- Keeps dust and water jets (IP65) out of the joint between a motor's encoder socket and the cable's plug.
- It lies on a flat plastic pad, 27.4 x 21.7 mm with R3.5 corners.
- In the middle of the pad stands a shroud, 19.4 x 12.4 mm outside with R2.2 corners, and 5 mm high.
- The plug's flat flange presses on it from above. Only two M2 screws, 13.6 mm apart and inside the shroud, pull the plug down.
- The seal has to stay in place when the plug is off, even with the motor upside down.
- Oil mist is usual. 100,000 a year.

Two M2 screws can't squeeze a broad flat gasket evenly, so the seal should touch the plug along lines. That calls for moulding rather than cutting from sheet. I press it in NBR, which stands oil mist, and part the mould at the flat underside.

The body is a frame, 25.4 x 18 mm outside and 0.8 mm thick, so it stays inside the pad. Two half-round beads of 0.3 mm radius run right round its top, 0.4 and 1.3 mm in from the edge. They stand 0.3 mm proud and meet the plug first; if dirt lifts one, the other still closes.

The opening is 0.2 mm smaller than the shroud on each side, 19.0 x 12.0 mm. The seal is stretched over it and holds itself, with no adhesive.

The model, in FreeCAD:

```python
"""Signal seal."""

import FreeCAD as App
import Part
from FreeCAD import Vector

SHROUD_R = 2.2
SEAL_GRIP = 0.2  # each seal is stretched over its shroud, and stays there
SIGNAL_SEAL, SIGNAL_SEAL_R, SIGNAL_SEAL_T = (25.4, 18), 3.5, 0.8
BEAD_R, BEADS = 0.3, (0.4, 1.3)  # two sealing beads, this far in from the seal's edge
SIGNAL_SHROUD = (19.4, 12.4)


def pad(size, radius, z=0, grow=0):
    x, y, r = size[0] / 2 + grow, size[1] / 2 + grow, radius + grow
    cx, cy = x - r, y - r
    up = Vector(0, 0, 1)
    return Part.Wire([
        Part.makeLine(Vector(x, -cy, z), Vector(x, cy, z)),
        Part.makeCircle(r, Vector(cx, cy, z), up, 0, 90),
        Part.makeLine(Vector(cx, y, z), Vector(-cx, y, z)),
        Part.makeCircle(r, Vector(-cx, cy, z), up, 90, 180),
        Part.makeLine(Vector(-x, cy, z), Vector(-x, -cy, z)),
        Part.makeCircle(r, Vector(-cx, -cy, z), up, 180, 270),
        Part.makeLine(Vector(-cx, -y, z), Vector(cx, -y, z)),
        Part.makeCircle(r, Vector(cx, -cy, z), up, 270, 360),
    ])


def socket_seal(outline, shroud_size, thickness):
    """The seal that the plug presses on, drawn smaller than the shroud that stretches it."""
    height = Vector(0, 0, thickness)
    opening = pad(shroud_size, SHROUD_R, grow=-SEAL_GRIP)
    return Part.Face(outline).extrude(height).cut(Part.Face(opening).extrude(height))


seal = socket_seal(pad(SIGNAL_SEAL, SIGNAL_SEAL_R), SIGNAL_SHROUD, SIGNAL_SEAL_T)
beads = []
for inset in BEADS:
    path = pad(SIGNAL_SEAL, SIGNAL_SEAL_R, z=SIGNAL_SEAL_T, grow=-inset)
    start = Vector(SIGNAL_SEAL[0] / 2 - inset, SIGNAL_SEAL_R - SIGNAL_SEAL[1] / 2, SIGNAL_SEAL_T)
    profile = Part.Wire([Part.makeCircle(BEAD_R, start, Vector(0, 1, 0))])
    beads.append(path.makePipeShell([profile], True, False))

result = seal.multiFuse(beads).removeSplitter()
Part.show(result)
```
